A drone stands on four splayed legs that come apart about 70% of the way up. This is the upper part. Distances run up the leg from the joint.

- Above, it is bonded into a socket of 30.2 mm bore that begins at 107. A flange closes the socket at 175 on the leg's axis, tilted 21 degrees. A 4 mm pin crosses leg and socket at 135.
- Below, a joint piece is bonded 34 mm deep into it; that piece will be turned to suit. Its collar reaches up to 1.
- A clamp of 30.1 mm bore and 18 mm height grips it at 45.
- A hard landing bends it with 150 N m at the socket's mouth, in the plane square to the pin.
- Outdoors, wet grass and grit.
- 800 a year.

Socket and clamp both call for 30 mm outside, and the joint piece needs a hollow end, so this is a length of tube. The wall follows from the landing: 30 x 1.5 mm has a section modulus of 912 mm³, and 150 N m gives 165 MPa. 6061-T6 yields well above that.

It runs from 1 to 168. The tilted flange comes down to about 169 on its low side, so a square-cut end just clears it and no mitre is needed. That leaves 61 mm in the socket.

The only other feature is the 4 mm cross hole. The pin lies square to the bending plane, so its holes are where the bending stress is nil. The tube is sawn, drilled in a jig and anodised.

The part in OpenSCAD (millimetres):

```openscad
// Upper leg.

$fn = 96;

CROSS_PIN = 4;
LEG_D = 30;
LEG_WALL = 1.5;
LEG_PIN_S = 545;
UPPER_LEG_END = 578;
JOINT_S = 410;

eps = 0.1;

module tube(d, wall, start, end) {
    translate([0, 0, start])
        difference() {
            cylinder(d = d, h = end - start);
            translate([0, 0, -eps])
                cylinder(d = d - 2 * wall, h = end - start + 2 * eps);
        }
}

module upper_leg() {
    difference() {
        tube(LEG_D, LEG_WALL, 1, UPPER_LEG_END - JOINT_S);
        translate([0, 0, LEG_PIN_S - JOINT_S])
            rotate([90, 0, 0])
                cylinder(d = CROSS_PIN, h = LEG_D + 2 * eps, center = true);
    }
}

upper_leg();
```
